The transformer of a battery's 3 kW converter needs a former for its windings. Lengths are from the middle of the core's centre leg.

- Core: size ETD 59, round leg 21.65 mm, window 44.7 mm across and 44.2 mm long, in two halves pushed in from both ends.
- Inner winding, high voltage: 23 turns of square insulated wire, 2.3 mm, in two layers. Allow the width of one extra turn a layer. It must keep 5.5 mm from anything beside the core's end faces.
- Over it: insulating film 0.4 mm thick, from end to end, then an outer winding 4 mm high.
- The inner winding's ends must come out past the film.
- It runs hot, is varnished, and must be flame retardant.
- 40,000 a year.

The windings fill the window almost completely, so the former must be thin. The tube has a 22.4 mm bore and a 1.2 mm wall. Over its 24.8 mm the layers build 2 × (4.6 + 0.4 + 4.0) = 18 mm, to 42.8 mm. The flanges are 43.2 mm across and stay inside the 44.7 mm window.

A layer needs 13 × 2.3 = 29.9 mm of width. Between the flanges there are 40.9 mm, which leaves the required 5.5 mm at each side. Two ribs in each margin keep the wire from creeping into it. They are 34 mm across, level with the finished inner winding, so the film lies flat from flange to flange.

A notch down one side of flanges and ribs, at least 10 mm wide, lets the wire ends out.

Glass-filled, flame-retardant PBT stands the heat. The mould parts along the axis, with flanges and ribs drafted from that plane. Two slides meet in mid-bore, so the bore widens slightly toward both ends.

The model, in CadQuery:

```python
"""Bobbin. Parted on y = 0: flanges and ribs are drafted from there, the bore from its middle. Two ribs in each margin keep the inner winding off the flange, and carry the film."""

import math
import cadquery as cq

BOTH = (-1, 1)
COVER_DRAFT = 0.6
ROOT_R = 0.6
BOBBIN_BORE, BOBBIN_WALL, BOBBIN_D, BOBBIN_L, FLANGE_T = 22.4, 1.2, 43.2, 43.7, 1.4  # ETD bobbin 59
LITZ_TURNS = 23
LITZ_LAYERS = 2
LITZ_SIDE = 2.3
LITZ_W, LITZ_BUILD = (math.ceil(LITZ_TURNS / LITZ_LAYERS) + 1) * LITZ_SIDE, LITZ_LAYERS * LITZ_SIDE  # a layer takes the room of one turn more
TRAVERSE = BOBBIN_L - 2 * FLANGE_T
MARGIN = (TRAVERSE - LITZ_W) / 2
LITZ_BORE = BOBBIN_BORE + 2 * BOBBIN_WALL
WRAP_BORE = LITZ_BORE + 2 * LITZ_BUILD
LEAD_NOTCH = 10  # in the flanges and ribs, for the ends of the inner winding

rim, half = BOBBIN_D / 2 + 1, FLANGE_T / 2
tip = half - rim * math.tan(math.radians(COVER_DRAFT))
ribs = [(LITZ_W + FLANGE_T + k * MARGIN) / 2 for k in range(2)]

# the tube's seam lies on +y, clear of the parting line
bobbin = cq.Workplane("XY").cylinder(BOBBIN_L - FLANGE_T, LITZ_BORE / 2).rotate((0, 0, 0), (0, 0, 1), 90)
for across, heights in ((WRAP_BORE, ribs), (BOBBIN_D, [(BOBBIN_L - FLANGE_T) / 2])):
    outline = cq.Workplane("XY").cylinder(2 * BOBBIN_L, across / 2)
    for z in heights:
        for j in BOTH:
            disc = (
                cq.Workplane("YZ", origin=(-rim, 0, j * z))
                .polyline([(-rim, -tip), (0, -half), (rim, -tip), (rim, tip), (0, half), (-rim, tip)])
                .close()
                .extrude(2 * rim)
                .intersect(outline)
            )
            bobbin = bobbin.union(disc)

# the roots of the ribs and flanges, on the tube
bobbin = (
    bobbin.edges()
    .filter(lambda e: e.geomType() != "LINE" and math.hypot(e.startPoint().x, e.startPoint().y) < LITZ_BORE / 2 + 0.1)
    .fillet(ROOT_R)
)

notch_top = -LITZ_BORE / 2 - ROOT_R - 0.1
outer = LEAD_NOTCH / 2 + 1
inner = outer - LEAD_NOTCH / math.tan(math.radians(85))
notch = (
    cq.Workplane("XY", origin=(0, notch_top, -BOBBIN_L))
    .polyline([(-outer, -LEAD_NOTCH), (outer, -LEAD_NOTCH), (inner, 0), (-inner, 0)])
    .close()
    .extrude(2 * BOBBIN_L)
)
bore = (
    cq.Workplane("XZ")
    .polyline([
        (0, -BOBBIN_L / 2),
        (BOBBIN_BORE / 2 + 0.2, -BOBBIN_L / 2),
        (BOBBIN_BORE / 2, 0),
        (BOBBIN_BORE / 2 + 0.2, BOBBIN_L / 2),
        (0, BOBBIN_L / 2),
    ])
    .close()
    .revolve(360, (0, 0, 0), (0, 1, 0))
)

result = bobbin.cut(notch).cut(bore)
```
